Nineteen control terminals stand in a row on top of a breaker, behind the switchboard's door. They need a carrier.

Measure x from the breaker's middle, depth forward from the frame's front face, height from the cover's shoulder, on which the carrier lies. The shoulder is 210 mm wide and 31.5 mm deep, and the carrier ends flush with it.

Terminals are 6.2 mm wide, in groups of 4, 5, 2 and 8 that start at x −102, −73.5, −35.5 and 45. Their bodies fill depths 5.3 to 29.2. A foot, from depth 8 to 22, goes down through the carrier and snaps under a floor 2 mm thick; wires reach it from below, where the cover is open.

The frame offers two holes for 3.5 mm screws at x ±35, 8 mm below the shoulder. A screwdriver may press on a terminal with 50 N. Self-extinguishing, 250 V. 10,000 a year.

The carrier is a shallow trough, 15 mm high, with 2 mm walls, injection-moulded in flame-retardant polycarbonate. The wall suits the moulding and is also the floor that the feet snap under.

Each group gets one slot, 14.2 mm deep and 0.1 mm longer than its terminals, so they steady each other. The floor stays whole between groups.

The rear wall is cut down to a kerb 2 mm above the floor, except near the ends. That weakens the long empty stretch between x −23 and 45, so three gussets, 1.2 mm thick, stand there against the front wall. Past the last terminal, the right end is closed on top and hollow from below, which keeps its walls thin.

Two tabs, 12 mm wide and 2.5 mm thick, hang down at the rear to the frame's screws. Their roots have a 1 mm radius, because a push on a terminal bends them. The mould opens upward, and a slide forms the tabs' faces and holes.

The part in build123d (millimetres):

```python
"""Terminal tray. Carrier of the control terminals, on top of the cover's shoulder.
The origin is at the breaker's rear face and lower end: the frame's front face is y = -98, depth runs toward -y, and the shoulder is z = 242."""

from math import asin, atan2, cos, degrees, dist, radians, sin
from build123d import *

def polar(centre, radius, angle):
    return centre[0] + radius * cos(radians(angle)), centre[1] + radius * sin(radians(angle))


def heading(a, b):
    return degrees(atan2(b[1] - a[1], b[0] - a[0]))


def about(middle, width):
    return middle - width / 2, middle + width / 2


DRAFT = 0.5
ROUND_DRAFT = 1
RUN = 0.1
TIGHT = 0.02
COVER_CLEAR = 4.0
ROOT_R, SMALL_ROOT_R, EDGE_R = 1, 0.5, 1  # inside corners and outside edges of mouldings
PITCH = 70
PARTITIONS = (-PITCH / 2, PITCH / 2)
WIDTH = 3 * PITCH
CASE_Y = -98
SHOULDER_Y = -129.5
SHOULDER_Z = (29.5, 242)
TRAY_Y, TRAY_Z, TRAY_WALL, TRAY_END = (CASE_Y, SHOULDER_Y), (SHOULDER_Z[1], 257), 2, 95
TRAY_SCREW_Z, TRAY_TAB, TRAY_GUSSET_X, TRAY_GUSSET = 234, (12, 2.5), (-12, 11, 34), (1.2, 10, 8)
WAY = 6.2
TERMINAL_GROUPS = ((-102, 4), (-73.5, 5), (-35.5, 2), (45, 8))  # left edge, ways
TERMINAL_BACK_Y, PLUG_Y = -103.3, (-106, -120)


def across(x, origin=(0, 0)):
    """The (y, z) plane at x, for a piece whose own origin is the given point."""
    return Plane((x, -origin[0], -origin[1]), x_dir=(0, 1, 0), z_dir=(1, 0, 0))


def facing(y):
    """The (x, z) plane at y; it faces the operator."""
    return Plane.XZ.offset(-y)


def outline(*stations):
    """A face bounded anticlockwise by tangents: a station is a corner (u, v), or (u, v, r) for an arc about it, hollow if r is negative."""
    stations = [(s[:2], s[2] if len(s) > 2 else 0) for s in stations]
    following = stations[1:] + stations[:1]
    normals = [heading(a, b) + degrees(asin((ra - rb) / dist(a, b))) - 90 for (a, ra), (b, rb) in zip(stations, following)]
    with BuildSketch(mode=Mode.PRIVATE) as sketch:
        with BuildLine():
            for k, ((a, ra), (b, rb)) in enumerate(zip(stations, following)):
                if ra:
                    wrap = (normals[k] - normals[k - 1]) % 360 - 360 * (ra < 0)
                    ThreePointArc(*[polar(a, ra, normals[k - 1] + wrap * part) for part in (0, 0.5, 1)])
                Line(polar(a, ra, normals[k]), polar(b, rb, normals[k]))
        make_face()
    return sketch.sketch


def eased(shape, outer, inner):
    """A blank with radii on its outer and its inner corners."""
    face = shape.face()
    edges = face.outer_wire().order_edges()
    kinks = [(b @ 0, face.is_inside(b @ 0 + (b % 0 - a % 1) * 0.05)) for a, b in zip(edges[-1:] + edges[:-1], edges) if (a % 1).get_angle(b % 0) > 8]
    for corner, convex in kinks:
        face = face.fillet_2d(outer if convex else inner, [face.vertices().sort_by_distance(corner)[0]])
    return face


def profile(face, xs, origin=(0, 0), mode=Mode.ADD):
    """Extrudes a (y, z) face between two values of x."""
    extrude(across(min(xs), origin) * face, abs(xs[1] - xs[0]), dir=(1, 0, 0), mode=mode)


def drafted(sketch, way, amount, mode, draft):
    """Extrudes a placed sketch and drafts its walls."""
    pads = []
    for face in sketch.faces():
        start = Plane(face.center(), z_dir=Vector(way) * amount)
        pad = extrude(face, abs(amount), dir=start.z_dir, mode=Mode.PRIVATE).solid()
        pads.append(pad.draft(pad.faces().filter_by(start, reverse=True), start, draft) if draft else pad)
    add(pads, mode=mode)


def drawn(face, ys, mode=Mode.ADD, draft=DRAFT):
    """An (x, z) face that draws from the first y to the second."""
    drafted(facing(ys[0]) * face, (0, 1, 0), ys[1] - ys[0], mode, draft)


def upright(face, zs, mode=Mode.ADD, draft=DRAFT):
    """An (x, y) face that draws from the first z to the second."""
    drafted(Plane.XY.offset(zs[0]) * face, (0, 0, 1), zs[1] - zs[0], mode, draft)


def panes(us, vs, r=0, each=(0,)):
    """A rectangle with corners of radius r, repeated at each u."""
    with BuildSketch(mode=Mode.PRIVATE) as sketch:
        with Locations(*[(u + sum(us) / 2, sum(vs) / 2) for u in each]):
            Rectangle(abs(us[1] - us[0]), abs(vs[1] - vs[0]))
        if r:
            fillet(sketch.vertices(), r)
    return sketch.sketch


def discs(points, d):
    with BuildSketch(mode=Mode.PRIVATE) as sketch:
        with Locations(*points):
            Circle(d / 2)
    return sketch.sketch


def bosses(points, d, ys, mode=Mode.ADD, draft=ROUND_DRAFT):
    """Round bosses that draw along y, at points (x, z)."""
    drawn(discs(points, d), ys, mode, draft)


def lying_at(edges, axis, level):
    """Those of the edges that lie in a plane across the axis."""
    return ShapeList(edge for edge in edges if all(abs((edge @ part).dot(axis.direction) - level) < TIGHT for part in (0, 0.5, 1)))


def round_roots(builder, axis, level, r=SMALL_ROOT_R):
    """Gives the last feature a radius where it stands on its wall."""
    fillet(lying_at(builder.edges(Select.LAST), axis, level), r)


def bores(points, d, ys, draft=0):
    bosses(points, d, ys, Mode.SUBTRACT, draft)


def grid(xs, zs):
    return [(x, z) for x in xs for z in zs]


(back, front), (low, top), xs = TRAY_Y, TRAY_Z, (TRAY_WALL - WIDTH / 2, TRAY_END)
floor, inner, (gusset_t, gusset_l, gusset_h) = low + TRAY_WALL, (front + TRAY_WALL, back - TRAY_WALL), TRAY_GUSSET
with BuildPart() as tray:
    upright(panes(about(0, WIDTH), TRAY_Y, EDGE_R), TRAY_Z)
    # Trough with gussets and a low rear kerb, the hollow of the right end, slots for the terminals' plugs and two screwed tabs
    trough = panes(xs, inner) - panes(about(0, gusset_t), (front, inner[0] + gusset_l), each=TRAY_GUSSET_X)
    for shape, zs in ((trough, (top, floor)), (panes((TRAY_END + gusset_t, WIDTH / 2 - TRAY_WALL), inner), (low, top - TRAY_WALL))):
        upright(eased(shape, ROOT_R, SMALL_ROOT_R), zs, Mode.SUBTRACT)
        round_roots(tray, Axis.Z, zs[1])
    slope = outline((inner[0] + ROOT_R, floor + gusset_h), (inner[0] + gusset_l + 1, floor + 1), (inner[0] + gusset_l + 1, top), (inner[0], top))
    profile(slope, (TRAY_GUSSET_X[0] - WAY, TRAY_GUSSET_X[-1] + WAY), mode=Mode.SUBTRACT)
    drawn(outline((xs[0], top), (xs[0] + 2 * ROOT_R, floor + TRAY_WALL + ROOT_R, ROOT_R), (xs[1] - 2 * ROOT_R, floor + TRAY_WALL + ROOT_R, ROOT_R), (xs[1], top)),
          (back, TERMINAL_BACK_Y), Mode.SUBTRACT, 0)
    for left, ways in TERMINAL_GROUPS:
        upright(panes((left - RUN / 2, left + ways * WAY + RUN / 2), (PLUG_Y[0] + RUN, PLUG_Y[1] - RUN)), (low, floor), Mode.SUBTRACT, 0)
    upright(panes(about(0, TRAY_TAB[0]), (CASE_Y - TRAY_TAB[1] - RUN / 2, CASE_Y + 1), each=PARTITIONS), (low, TRAY_SCREW_Z - 5))
    split(bisect_by=facing(CASE_Y))
    fillet(lying_at(tray.edges(), Axis.Z, low).filter_by(Axis.X).filter_by(lambda edge: abs(edge.length - TRAY_TAB[0]) < RUN), ROOT_R)
    bores(grid(PARTITIONS, [TRAY_SCREW_Z]), COVER_CLEAR, (CASE_Y, CASE_Y - 2 * TRAY_TAB[1]))

result = tray.part
```
